Needed: 800 driven belt wheels a year for the elbow joint of a robot arm. The wheel sits on the input shaft of an 80:1 reducer.

- Shaft end: 35 mm outside, 17 mm bore, with a 20 mm centring recess 4.5 mm deep and four M3 threads, 8 mm deep, on a 28 mm circle.
- Belt: HTD 5M, 9 mm wide, its middle 8.5 mm beyond the shaft's end face. The motor's wheel has 24 teeth and flanges on both sides.
- The belt is already looped on the motor's wheel and must slide onto this one from the end.
- The motor gives 1.27 N m rated and may turn at 6,000 rpm. The joint needs 82 N m rated torque and a top speed of 360°/s, but not both at once, with 30% of the torque lost on the way.
- Peak torque at this wheel is 2.9 N m.
- A cover leaves 20 mm beyond the shaft's end.

The tooth count comes first. Torque asks for 82 / (1.27 × 80 × 0.7) = 1.15 times the motor's 24 teeth, so at least 28. Speed allows 6,000 / 4,800 = 1.25, so at most 30. I take 28.

The wheel is turned from 7075, and its teeth and screw holes are milled. The toothed face is 11 mm wide for the 9 mm belt. It has no flanges, so the belt slides on from the end; the motor's wheel guides it.

A 3 mm hub brings the belt into line, and a 19.96 mm spigot, 4 mm long, centres the wheel in the shaft. The four M3 heads sink 4 mm into the face. Their 6 mm counterbores leave 2.5 mm of metal to the tooth roots and 2.5 mm to the 17 mm bore. At 1 kN each and a coefficient of 0.15, the screws carry 8.4 N m by friction, so no key is needed.

CAD program (CadQuery, mm):

```python
"""Elbow pulley."""

from math import acos, atan2, cos, degrees, hypot, pi, radians, sin, sqrt
import cadquery as cq

FIT = 0.04  # comes off every spigot that slips into a reamed or bored seat
LEAD = 0.5  # lead-in chamfer
CLEAR = 3.4  # ISO 273 medium
SHAFT, BORE = 35, 17
SCREW_PCD, SCREWS = 28, 4
PITCH, LINE, ROOT, TIP, MOUTH, DEPTH, FACE = 5, 0.57, 1.6, 0.48, 4.2, 2.2, 11  # HTD 5M
PULLEY_HUB = 3
PULLEY_SPIGOT = 4
TEETH = 28


def polar(r, angle, x=0, y=0):
    return (x + r * cos(radians(angle)), y + r * sin(radians(angle)))


def groove(r):
    """The tooth gap toward +x, closed outside the pulley."""
    tip_x, tip_y = sqrt((r - TIP) ** 2 - MOUTH ** 2 / 4) + 0.03, MOUTH / 2
    root_x = r - DEPTH + ROOT
    out_x, out_r = r + 3.2 * PITCH, 3.1 * PITCH

    # directions square to the flank and to the flared mouth, both tangent to the rounded tip
    flank = degrees(atan2(tip_y, tip_x - root_x) + acos((ROOT + TIP) / hypot(tip_x - root_x, tip_y)))
    flare = degrees(atan2(tip_y, tip_x - out_x) - acos((out_r + TIP) / hypot(tip_x - out_x, tip_y)))

    root = polar(ROOT, flank, root_x)
    inner, middle, outer = [polar(-TIP, a, tip_x, tip_y) for a in (flank, (flank + flare) / 2, flare)]
    end = polar(0.5, flare - 90, *outer)

    def low(point):
        return (point[0], -point[1])

    return (
        cq.Workplane("XY", origin=(0, 0, PULLEY_HUB))
        .moveTo(*end)
        .lineTo(*outer)
        .threePointArc(middle, inner)
        .lineTo(*root)
        .threePointArc((root_x - ROOT, 0), low(root))
        .lineTo(*low(inner))
        .threePointArc(low(middle), low(outer))
        .lineTo(*low(end))
        .close()
        .extrude(FACE)
    )


top = PULLEY_HUB + FACE
r = round(PITCH * TEETH / (2 * pi) - LINE, 2)
spigot = (BORE + 3 - FIT) / 2

profile = [
    (BORE / 2, -PULLEY_SPIGOT),
    (spigot - LEAD, -PULLEY_SPIGOT),
    (spigot, -PULLEY_SPIGOT + LEAD),
    (spigot, 0),
    (SHAFT / 2, 0),
    (SHAFT / 2, PULLEY_HUB),
    (r, PULLEY_HUB),
    (r, top - LEAD),
    (r - LEAD, top),
    (BORE / 2 + LEAD, top),
    (BORE / 2, top - LEAD),
]
blank = cq.Workplane("XZ").polyline(profile).close().revolve(360, (0, 0, 0), (0, 1, 0))

# screws into the reducer's input
blank = (
    blank.copyWorkplane(cq.Workplane("XY", origin=(0, 0, top)))
    .polarArray(SCREW_PCD / 2, 180 / SCREWS, 360, SCREWS)
    .cboreHole(CLEAR, 6, 4)
)

# The tooth gaps of the pulley
gap = groove(r).val()
gaps = cq.Workplane("XY").polarArray(0, 0, 360, TEETH).eachpoint(lambda loc: gap.moved(loc))

result = blank.cut(gaps)
```
